Four feet join a watertight electrical box to the deck of a dredging robot: 480 a year. Take the deck's upper face as zero. The box's floor is 4 mm steel, with its underside at 38 mm and a 20.4 mm hole at each foot. Two ribs, 8 mm thick and 34 mm deep, are welded under this floor; each passes two of the feet, with its near face 18 mm from their axes. The deck is 6 mm thick with an 11 mm hole on the same axis, and an M10 × 20 bolt comes up through it.

Inside the box an 8 mm aluminium panel lies directly on the floor and sheds its heat through it, so nothing may stand above the floor. An M6 × 16 screw comes down through the panel on the same axis.

The box weighs about 40 kg and may see 3 g when the machine is set down. There is 1 bar of water outside, and none may get in along the foot.

One piece has to take a bolt from each side without letting water pass between them. I turn it from S235 bar, 30 mm in diameter, with two blind threads on one axis.

The body is 38 mm high, the distance from deck to box. Above it a 19.8 mm boss, 4 mm long, enters the floor's hole. It locates the foot for welding and ends level with the inner face, so the panel still lies flat. The shoulder round the boss bears on the floor, and a continuous weld seals it. A rib leaves only 3 mm beside the body, too little for a torch, so the feet are welded all round first, with a 3 mm leg, and the ribs after them. Where a rib passes a foot, its edge is ground to clear the bead, and it is welded on its far side only.

The lower thread is M10, 17 mm deep, for the 14 mm of bolt that comes through the deck. The upper one is M6, 12 mm deep, for 8 mm of screw. With their drill points they leave about 4 mm of solid steel between them.

A 3 g jolt is only 1.18 kN over four feet, so sealing and thread length set the size, not strength.

The model, in build123d:

```python
"""Box foot."""

import math
from build123d import *

LEFT = (1, 0, 0)
UP = (0, 0, 1)
DOWN = (0, 0, -1)
COARSE = {3: 0.5, 4: 0.7, 5: 0.8, 6: 1, 8: 1.25, 10: 1.5, 12: 1.75, 16: 2}


def tapped(points, z, size, depth, blind=False, pitch=None, along=DOWN):
    """Threaded holes: depth is the full thread of a blind hole, or the wall of a through hole."""
    pitch = pitch or COARSE[size]
    core = math.ceil((size - pitch) * 10 - 0.01) / 10
    thread = depth if blind else depth + 2 * pitch
    return [{"at": (*p, z), "along": along, "d": core, "depth": thread + 2 * pitch + 0.3 * core, "tap": size, "tap_depth": thread, "pitch": pitch, **({} if blind else {"open": depth})} for p in points]


DECK_Z = 286
DECK_T = 6
BOX_T = 4
BOX_Z = (330, 496)
FOOT_H = BOX_Z[0] - DECK_Z - DECK_T
FOOT_TURNED = [(0, 0), (14, 0), (15, 1), (15, FOOT_H), (9.9, FOOT_H), (9.9, FOOT_H + BOX_T - 0.5), (9.4, FOOT_H + BOX_T), (0, FOOT_H + BOX_T)]
FOOT_HOLES = tapped([(0, 0)], 0, 10, 17, True, along=UP) + tapped([(0, 0)], FOOT_H + BOX_T, 6, 12, True)


def outline(points, plane=Plane.XY):
    """A polygon; a third number rounds that corner."""
    flat = [p[:2] for p in points]
    if sum(a[0] * b[1] - a[1] * b[0] for a, b in zip(flat, flat[1:] + flat[:1])) < 0:
        flat.reverse()
    with BuildSketch(plane) as sketch:
        Polygon(*flat, align=None)
        for p in points:
            if len(p) == 3:
                fillet(sketch.vertices().sort_by_distance(p[:2])[0], p[2])
    return sketch.sketch


def half_section(points):
    return outline(points, Plane.XZ)


def drill(holes):
    """Cuts a table of holes; threads are plain, at their major diameter."""
    for h in holes:
        r, wide = h["d"] / 2, h.get("tap", h.get("ream", h["d"])) / 2
        if "open" in h:
            sink = h.get("countersink", 2 * wide) / 2
            shape = [(0, -0.01), (sink, -0.01), *([(wide, sink - wide)] if sink > wide else []), (wide, h["open"] + 0.01), (0, h["open"] + 0.01)]
        else:
            shape = [(0, 0), (wide, 0), *([(wide, h["tap_depth"]), (r, h["tap_depth"])] if "tap" in h else []), (r, h["depth"] - 0.6 * r), (0, h["depth"])]
        axis = Plane(h["at"], z_dir=h["along"])
        revolve(axis * half_section(shape), Axis(h["at"], h["along"]), mode=Mode.SUBTRACT)


def mill_keyseat(key):
    with BuildSketch(Plane((key.floor, 0, key.z), x_dir=UP, z_dir=LEFT)) as slot:
        SlotOverall(key.length, key.width)
    extrude(slot.sketch, amount=key.high, mode=Mode.SUBTRACT)


profile = FOOT_TURNED
holes = FOOT_HOLES
keys = ()

with BuildPart() as piece:
    revolve(half_section(profile), Axis.Z)
    drill(holes)
    for key in keys:
        mill_keyseat(key)

result = piece.part
```
